Each of a wafer grinder's three chucks turns on an air bearing with its own motor. This housing holds both and hangs in the index table. Datum: chuck axis, z 0 on the table's top.
- Table: bore 170 mm, 50 mm deep. The housing is centred there but must tilt slightly.
- Tilt plate: surrounds and carries the housing at z 3 to 23.
- Bronze bearing sleeve: 148 mm across, z −42 to 38, with 140 mm thrust discs turning against both ends. Air enters a recess round it, z −22 to 18.
- Air: 0.6 MPa, from an M6 fitting at the lower end, 78.5 mm off the axis.
- Motor: ring 143 mm across, z −93.5 to −68.5, fitted from below.
- End cover: at z −115, with a pilot for the motor's bore and three M4 screws on 157 mm.
- Load: 450 N down, with 45 N m of tilt; 12 N m from the motor.
- Surroundings: damp.
- Quantity: 360 a year.

Bearing and motor must share one axis, so one turned body holds both. It is 304 stainless, which resists the damp and expands nearly as much as the bronze, so the shrunk-in sleeve stays tight.

The sleeve's bore is 148 mm from above and the motor's 143.1 mm from below. The step between them is a ledge for the sleeve, and the lower thrust disc still turns 1.5 mm clear. The top stops 1 mm below the sleeve's end.

A 178 mm collar rests on the tilt plate. Inside the table only the first 8 mm is ground to 169.95 mm. Below that the body is 169 mm, because a long close fit would stop it tilting.

Table and tilt plate cover the outside where the sleeve needs air. I therefore drill a 5 mm hole up the 13 mm wall from the lower end, into a groove round the sleeve. The sleeve's bore and the outer seat are ground.

The model, in FreeCAD:

```python
"""Chuck housing. Here z 0 is the chuck's face, 100 mm above the table's top."""

import math
import FreeCAD as App
import Part
from FreeCAD import Vector

GLUE = 0.1  # bond line
SLIP = 0.05  # play of a pilot
EDGE = 0.5  # broken edges
LEAD = 1.5  # lead-ins
RELIEF = (4, 0.6)  # width and depth of a relief for the grinding wheel
COARSE = {3: 0.5, 4: 0.7, 5: 0.8, 6: 1, 8: 1.25, 10: 1.5, 12: 1.75, 16: 2, 20: 2.5}
DRILL_POINT = 118
CHUCK_Z = 960  # the chucks' faces
RING_H = 56
RING_Z = 754
TABLE_Z = (RING_Z + RING_H, 860)
AIR_GAP = 0.008
CHUCK_SLEEVE = (-142, -62)  # from, to
CHUCK_END = -215
CHUCK_FLANGE = (-97, -77)
CHUCK_COLLAR_D = 178
JET_ROW = 24
END_SCREWS = (3, 30)  # count, first angle
CHUCK_MOTOR = (143, 72)  # over its mounting ring, bore
CHUCK_SLEEVE_D = 148
CHUCK_BORE = 170  # in the table
CHUCK_HOUSING_D = 169
CHUCK_LAND = 8  # of the housing's pilot in the table: short, so that it can tilt
CHUCK_COVER_PCD = 157


def span(size, middle=0):
    return (middle - size / 2, middle + size / 2)


def circle(pcd, count, z, start=0):
    """Points on a bolt circle."""
    angles = [math.radians(start + 360 * k / count) for k in range(count)]
    return [Vector(pcd / 2 * math.cos(a), pcd / 2 * math.sin(a), z) for a in angles]


def drill(d, depth, places):
    return [Part.makeCylinder(d / 2, depth, p) for p in places]


def point_length(d):
    return d / 2 / math.tan(math.radians(DRILL_POINT / 2))


def core_size(size):
    return round(size - COARSE[size], 1)


def tap_drill_depth(size, depth):
    return depth + 3 * COARSE[size]


def blind(d, depth, places):
    """A drilled hole that ends in the drill's point."""
    tool = turned((0, 0), (d, 0), (d, depth), (0, depth + point_length(d)))
    return [tool.translated(p) for p in places]


def tap(size, depth, places):
    """A blind thread, drilled three pitches deeper."""
    return blind(core_size(size), tap_drill_depth(size, depth), places) + drill(size, depth, places)


def turned(*profile):
    """A closed profile of (diameter, z), revolved about z."""
    points = [Vector(d / 2, 0, z) for d, z in profile]
    section = Part.Face(Part.makePolygon(points + points[:1]))
    return section.revolve(Vector(0, 0, 0), Vector(0, 0, 1), 360)


def chamfered(*profile):
    """As turned, with every outside corner broken; a third number at a corner gives another chamfer."""
    corners = [Vector(p[0] / 2, p[1], 0) for p in profile]
    hand = sum(a.cross(b).z for a, b in zip(corners, corners[1:] + corners[:1]))
    points = []
    for given, before, here, after in zip(profile, corners[-1:] + corners, corners, corners[1:] + corners[:1]):
        come, go = (here - before).normalize(), (after - here).normalize()
        if len(given) > 2:
            size = given[2]
        else:
            outside = here.x > 0 and math.copysign(1, hand) * come.cross(go).z > 0.99
            size = EDGE if outside else 0
        points += [here - come * size, here + go * size] if size else [here]
    return turned(*[(2 * p.x, p.y) for p in points])


def relief(d, z, way):
    """A groove in a shaft of that diameter, from its shoulder at z; its corners are eased against cracks."""
    (wide, deep), ease = RELIEF, 0.4
    corners = [(0, 0), (deep - ease, 0), (deep, ease), (deep, wide - ease), (deep - ease, wide), (0, wide)]
    return turned(*[(d - 2 * down, z + way * along) for down, along in corners])


def sleeve(outside, bore, zs):
    return turned((bore, zs[0]), (outside, zs[0]), (outside, zs[1]), (bore, zs[1]))


CHUCK_AIR = Vector(-CHUCK_COVER_PCD / 2, 0, CHUCK_END)
CHUCK_AIR_RING = span(5, CHUCK_SLEEVE[0] + JET_ROW)


def end_screws(pcd, z):
    return circle(pcd, END_SCREWS[0], z, END_SCREWS[1])


(low, high), over, stator = CHUCK_SLEEVE, CHUCK_FLANGE[1], CHUCK_MOTOR[0] + GLUE
seat, land = CHUCK_BORE - SLIP, TABLE_Z[1] - CHUCK_Z - CHUCK_LAND

# its collar lies on the tilt plate
part = chamfered(
    (CHUCK_SLEEVE_D, high - 1, 1),
    (CHUCK_COLLAR_D, high - 1),
    (CHUCK_COLLAR_D, over),
    (seat, over),
    (seat, land, 0),
    (CHUCK_HOUSING_D, land - LEAD),
    (CHUCK_HOUSING_D, CHUCK_END, 1),
    (stator, CHUCK_END),
    (stator, low + AIR_GAP, 0),
    (CHUCK_SLEEVE_D, low + AIR_GAP),
)
part = part.cut(relief(seat, over, -1)).removeSplitter()

tools = tap(4, 12, end_screws(CHUCK_COVER_PCD, CHUCK_END))
tools += blind(core_size(6), CHUCK_AIR_RING[1] - CHUCK_END, [CHUCK_AIR])  # bearing air, up the wall to a groove round the sleeve
tools += drill(6, 8, [CHUCK_AIR])
tools.append(sleeve(CHUCK_COVER_PCD, CHUCK_SLEEVE_D - 1, CHUCK_AIR_RING))
for tool in tools:
    part = part.cut(tool)

result = part
Part.show(result)
```
